Under the brush of a facade washer, a rubber splash strip extends the hood toward the glass. It is 2,030 mm long, 70 mm wide and 3 mm thick, and lies on the hood's lower lip, which is 1.2 mm aluminium sheet. Something has to press it down evenly along its length.

Six M5 x 16 screws come up through lip and strip, at 250, 750 and 1,000 mm to each side of the middle, 12.5 mm in from the strip's rear edge. Their lock nuts go on top and are 6.2 mm high. The turning brush passes 20 mm above the strip, so everything must stay below that. Purified water, which attacks bare steel, runs over it all day. One is needed for each of 30 machines a year.

Between screws the thin lip can't hold the rubber flat, so a stiff bar has to spread the load. I saw it from 25 x 3 mm flat bar, as long as the strip. The screw line is 12.5 mm from the strip's edge, so a 25 mm bar is centred on the screws, flush with that edge, and doesn't tip when they are tightened.

At 3 mm it adds little height: bar and nut reach 9.2 mm over the strip. The screws' ends reach 16 - 1.2 - 3 = 11.8 mm and leave about 8 mm to the brush. The widest spans are 500 mm, so the screws should only be snug. Hard tightening would squeeze the rubber at the screws and bow the bar between them.

Aluminium 6061-T6 stands purified water without paint and suits the aluminium lip. The six holes are 6 mm for M5, which takes up small errors between long parts that are drilled apart. The bar needs only a saw and a drill jig.

The part in CadQuery (millimetres):

```python
"""Clamp bar."""

import cadquery as cq

CLEAR = {3: 3.4, 4: 4.5, 5: 5.5, 6: 6.6, 8: 9, 10: 11, 12: 13.5}
STRIP_L = 2030
CLAMP_W = 25
CLAMP_T = 3
STRIP_SCREWS_X = (-1000, -750, -250, 250, 750, 1000)


result = (
    cq.Workplane("XY")
    .box(STRIP_L, CLAMP_W, CLAMP_T, centered=(True, True, False))
    .pushPoints([(x, 0) for x in STRIP_SCREWS_X])
    .circle((CLEAR[5] + 0.5) / 2)
    .cutThruAll()
)
```
